A pool robot's filter basket is lifted out by a handle that folds flat under the lid. Raised, it must stop upright and keep the basket from swinging down at the rear.

Datum: the pivot axis at mid-width; x rearward, z up, in mm.

- Pivot: 3 mm pins through two forks on the basket, with slots from y 11.6 to 15.9 on both sides.
- Basket: top face at z 7.5 from x 6 to 112. A shelf at z −6.5, from x −4 to −13, can take the stop's force.
- Folded, the lid lies at z 14.5, and a wall at x 128.
- Load: 50 N, with the basket's centre of gravity 59 behind the pivot and 87 below it.
- Wet hands, chlorinated water.
- 60,000 a year.

The load hangs behind the pivot, so the stop decides the shape. Hung loosely from a hand 124 mm above the pivot, the basket tilts by atan(59 / 211) = 16°, and the load passes 33 mm from the pivot. A firm grip keeps it level, and the load then pulls 59 mm behind the pivot: 50 × 59 = 2,950 N mm. Two heels, 12 mm long, stand on the shelf and take 2,950 / 12 = 246 N.

The handle is injection moulded in clear polycarbonate, which is tough. It is a solid bar 31 mm wide and 6 mm thick, with a hold for the fingers sunk into its underside from x 95 on. So thick a bar needs a wide gate between the cheeks and a long holding pressure against voids, and it cools for about a minute: 1,000 hours a year in one cavity. Folded, it lies on the basket's top, and its end stands 12 mm past that face, so fingers get under it.

Cheeks, 3.5 mm thick at the top of the bar and 3 mm at the pins, turn in the forks on 3.2 mm holes. The pins press on them with (50 + 246) / (2 × 3 × 3) = 16 MPa.

Just beyond the cheeks, the bar alone bears the bending. A channel with 2.5 mm walls, open below, would be too weak here. Raised, its neutral axis would stand 11.7 mm in front of the pivot, so a level basket would bend it with 50 × (59 + 11.7) = 3,535 N mm, at 3,535 / 44 = 80 MPa, and polycarbonate yields near 60. The solid bar's axis stands 10.5 mm in front, and its stress is 50 × (59 + 10.5) / 186 = 19 MPa. Sharp corners invite cracks, so those under the bar, behind the cheeks, have a radius of 1.5 mm.

A firm grip on the last stretch alone carries the same bending up to x 95. The hold for wet fingers is therefore only 1.5 mm deep, with a radius of 1 mm round its floor, and the stress there is at most 50 × (59 + 11.1) / 84 = 42 MPa. Both places are still to be tested.

The model, in CadQuery:

```python
"""Basket handle. Lies on the basket's top; raised, its heels stand on the shelf. Each cheek turns in a fork: 50 N of basket, held level, put 246 N on the heels, and 6 MPa on the basket's forks.
Drawn folded, in the robot's coordinates: the pivot lies at x = -23, z = 192.5."""

import cadquery as cq

WALL = 3
DRAFT = 1
PIN_D = 3
LUG_R = 3.2
BASKET_Z = (27, 183)
BASKET_TOP_Z = 200
BAIL_PIVOT, BAIL_HALF, BAIL_L, HEEL_L = (-23, 192.5), 15.5, 124, 12
CHEEK_R = 1.5  # in the corners under the bar, behind the cheeks
HOLD_X, HOLD_DEPTH, HOLD_R = 95, 1.5, 1  # the fingers' hold: how far from the pivot it starts, its depth, and the radius round its floor


def oblong(x, y, r):
    return (
        cq.Sketch()
        .push([((x[0] + x[1]) / 2, (y[0] + y[1]) / 2)])
        .rect(x[1] - x[0], y[1] - y[0])
        .reset()
        .vertices()
        .fillet(r)
    )


def wide(half):
    return -half, half


(x, z), rest = BAIL_PIVOT, BASKET_TOP_Z
heel = z - BASKET_Z[1] - WALL
top_down = cq.Plane(origin=(0, 0, rest + 6), xDir=(1, 0, 0), normal=(0, 0, -1))

cheek_blanks = (
    cq.Workplane(top_down)
    .pushPoints([(x, BAIL_HALF - 1.75), (x, -BAIL_HALF + 1.75)])
    .rect(20, 3.5)
    .extrude(rest + 6 - (z - 4), taper=DRAFT)
)
cheeks = (
    cq.Workplane("XZ")
    .polyline([(x - heel, z), (x + LUG_R, z), (x + 4, rest), (x + 8, rest), (x + 8, rest + 6), (x - 3, rest + 6), (x - heel + 0.1, z + HEEL_L)])
    .close()
    .extrude(20, both=True)
    .union(cq.Workplane("XZ").center(x, z).circle(LUG_R).extrude(20, both=True))
    .edges(cq.selectors.NearestToPointSelector((x + 4, 0, rest)))
    .fillet(CHEEK_R)
    .intersect(cheek_blanks)
)

# shallow, as a firm grip bends the bar here too
hold = (
    cq.Workplane("XY", origin=(0, 0, rest))
    .placeSketch(oblong((x + HOLD_X, x + BAIL_L - 2.5), wide(BAIL_HALF - 2.5), 3))
    .extrude(HOLD_DEPTH, taper=DRAFT)
    .faces(">Z")
    .edges()
    .fillet(HOLD_R)
)
pin_hole = cq.Workplane("XZ").center(x, z).circle((PIN_D + 0.2) / 2).extrude(100, both=True)

handle = (
    cq.Workplane(top_down)
    .placeSketch(oblong((x - 3, x + BAIL_L), wide(BAIL_HALF), 3))
    .extrude(6, taper=DRAFT)
    .cut(hold)
    .union(cheeks)
    .cut(pin_hole)
)

result = handle
```
